- A robot's motor wires rise through a fixed, upright steel tube in its base. This piece keeps them off the steel.
- The tube has a bore of 44 and is 164 long. Take its top end as the datum. Its outside is 50.
- The wires are tied 224 below the datum and 92 above it. The upper tie turns ±170° with the arm, so the wires twist and rub all along, and lean over both ends of the tube.
- They need a passage at least 34 wide, and lie in grease.
- A turning casting surrounds the tube's top. Its upper face is 2 below the datum, with a bore of 54. Nothing fixed should overhang that face.
- The piece goes in from above, after the tube is in place, and must neither turn nor drop.
- 300 a year.

Wire insulation that rubs for years needs a smooth, slippery wall that grease doesn't attack. Acetal gives that, and at this number I turn it from tube stock.

The outside is 44.08 for a bore of 44, so the liner presses in and doesn't turn with the wires. The passage is 38, which leaves a wall of 3.

The ends matter most, since the wires bend there. At the top the passage flares from 38 to 47 in two steps. At the bottom it opens to 42, and the liner reaches 4 past the tube, so no wire touches a steel edge. Left at that, both mouths would end in sharp corners of acetal, just where the wires lean and rub. So the inner rim is rounded by 0.5 at the bottom, where the lip is only 1 thick, and by 2 at the top.

A collar 52 across and 8 high lies on the tube's top end. It sets the depth and keeps the liner from dropping. At 52 it stays inside the turning casting's 54 bore, so it doesn't overhang the moving face.

The model, in CadQuery:

```python
"""Tube liner. z points up, and the tube's top end, the datum, is at z = 160."""

import cadquery as cq

FIT = 0.04  # added to the liner's radius, so that it presses in
LEAD = 0.5  # lead-in chamfer
TUBE_BORE, TUBE_TOP = 44, 160
LINER_BORE, LINER_TOP = 38, 168  # its flared mouths guide the harness, and its collar lies on the tube
TUBE_LINER = [
    (LINER_BORE / 2, -2),
    (21, -8),
    (TUBE_BORE / 2 + FIT - LEAD, -8),
    (TUBE_BORE / 2 + FIT, -8 + LEAD),
    (TUBE_BORE / 2 + FIT, TUBE_TOP),
    (26, TUBE_TOP),
    (26, LINER_TOP - 1),
    (26 - 1, LINER_TOP),
    (23.5, LINER_TOP),
    (20.5, LINER_TOP - 4),
    (LINER_BORE / 2, LINER_TOP - 11),
]
RIM_ROUNDS = (0.5, 2)  # on the inner rims, bottom and top, where the wires lean and rub

liner = cq.Workplane("XZ").polyline(TUBE_LINER).close().revolve(360, (0, 0), (0, 1))
for end, radius in zip(("<Z", ">Z"), RIM_ROUNDS):
    liner = liner.faces(end).edges(cq.selectors.RadiusNthSelector(0)).fillet(radius)

result = liner
```
